Someone who can't use their hands steers a feeding robot with the chin, and this part holds the small joystick on its bracket, 60 a year. The joystick's body is 23.6 mm square and 22 mm high, with two M2 threads in one side, 15 mm apart and 5 mm below its top, and the chin pushes its stick with 1.5 N, 63 mm above that top; a 4 mm lead leaves below, with a push-in strain relief for a 7 mm hole. The bracket offers a flat face with an M4 knob stud that stands out 6.2 mm, and three 2 mm holes at 6 mm radius above it for settings of −30°, 0 and 30°, while a 7 mm bar runs beneath the part, 13 mm below the stud. The flat ends 7.5 mm below the stud; from there down the bracket is a 15 mm round, which stands 2 mm proud of the flat. In the bracket's outermost place on the bar, the part also reaches over the soft 10 mm cap on the bar's end.

The case sits under the user's chin, so I keep it close round the joystick: 28 mm square, with 2 mm walls round a 24 mm pocket. It is printed in nylon powder and painted, with 3 mm corners.

The side toward the bracket is 9 mm thick lower down. It takes a melted-in M4 insert for the knob, and 6 mm above that a 2 mm pin for the three settings. The stick's tip is 94 mm above the stud, so a push gives 1.5 × 0.094 = 0.14 N m. The pin holds that with 24 N. That is 2 MPa on average over its 6 mm in the nylon, and about 10 MPa at the hole's mouth, as the bracket loads the pin 1 mm outside it. The nylon bears over 40, so the knob needn't hold by friction.

Swung by 30°, the case has to pass the bar's end cap and the round of the bracket below the flat. With a plain bottom 7 mm below the stud it would run 0.7 mm into the cap and about 2 mm into the round, and only the 0 setting would work. So the bottom lies 5.5 mm below the stud, which leaves 13 cos 30° − 5.5 − 5 = 0.76 mm over the cap. A plain lower edge would still run 0.6 mm into the round, so both lower corners toward the bracket are cut back by 2.5 mm, up to 3 mm below the stud. Between them a tongue 9 mm wide stays under the insert. The case then passes the round with about 0.5 mm.

Beneath the joystick a cavity gives the lead room to turn. It leaves through a 7 mm hole in the back, opposite the two M2 screws, where the bar can't pinch it.

The model, in FreeCAD:

```python
"""Joystick case. z = 0 is the bar's axis, 13 below the knob's stud; the bracket lies on the -x side."""

import FreeCAD as App
import Part
from FreeCAD import Vector

CLEAR = {1.6: 2, 2: 2.4, 3: 3.4, 4: 4.5}  # ISO 273 medium; coarse for M1.6
PRINT_GAP = 0.3  # round what goes into a printed hole
INSERT_D = 4
WALL = 2
JOINT_LINE = 0.6
STICK_PIVOT = 13
CASE_W, CASE_R, CASE_Z, CASE_LINE_Z, CASE_SCREW_X, CASE_SCREW_Z = 28, 3, (7.5, 44), 34, 7.5, 39  # its bottom passes the bar's end cap when swung
SWING_CUT = (2.5, 9, 10)  # the cut-back corners: depth, width of the tongue between them, top
UNIT_W = 23.6
UNIT_H = 22
RELIEF_D = 7
RELIEF_AT = (3, 15)
INDEX_D = 2
INDEX_R = 6
X, Y = Vector(1, 0, 0), Vector(0, 1, 0)


def disc(d, z0, z1, point, z_dir):
    """A cylinder from z0 to z1 along z_dir, measured from point."""
    return Part.makeCylinder(d / 2, z1 - z0, point + z_dir * z0, z_dir)


def block(x, y, z):
    return Part.makeBox(x[1] - x[0], y[1] - y[0], z[1] - z[0], Vector(x[0], y[0], z[0]))


def rounded_block(x, y, z, r):
    """A block with its upright edges rounded."""
    box = block(x, y, z)
    return box.makeFillet(r, [e for e in box.Edges if e.BoundBox.ZLength > 0.1])


def both(size, centre=0):
    return centre - size / 2, centre + size / 2


CASE_OUTLET = Vector(RELIEF_AT[0], CASE_W / 2, RELIEF_AT[1])

case = rounded_block(both(CASE_W), both(CASE_W), CASE_Z, CASE_R)
case = case.makeFillet(2, [e for e in case.Edges if e.CenterOfMass.z < CASE_Z[0] + 0.01])

# a joint line under the band that carries the screws
line_z = (CASE_LINE_Z, CASE_LINE_Z + JOINT_LINE)
line_w = both(CASE_W - 2 * JOINT_LINE)
core = rounded_block(line_w, line_w, line_z, CASE_R - JOINT_LINE)
case = case.cut(block(both(2 * CASE_W), both(2 * CASE_W), line_z).cut(core))

for side in (-1, 1):  # room for the bracket's round when the case is swung
    case = case.cut(block(both(2 * SWING_CUT[0], -CASE_W / 2), both(CASE_W, side * (SWING_CUT[1] + CASE_W) / 2), (0, SWING_CUT[2])))

case = case.cut(block(both(UNIT_W + 0.4), both(UNIT_W + 0.4), (CASE_Z[1] - UNIT_H, CASE_Z[1])))
case = case.cut(block((-CASE_W / 2 + 9, UNIT_W / 2), both(UNIT_W - 2), (CASE_Z[0] + WALL, CASE_Z[1])))

case = case.cut(disc(INSERT_D + 1, -10, 0, Vector(-CASE_W / 2, 0, STICK_PIVOT), -X))
case = case.cut(disc(INDEX_D + PRINT_GAP, -6, 0, Vector(-CASE_W / 2, 0, STICK_PIVOT + INDEX_R), -X))
case = case.cut(disc(RELIEF_D, -2 * WALL, 0, CASE_OUTLET, Y))
for x in both(2 * CASE_SCREW_X):
    case = case.cut(disc(CLEAR[2], -2 * WALL, 0, Vector(x, -CASE_W / 2, CASE_SCREW_Z), -Y))

result = case.removeSplitter()
Part.show(result)
```
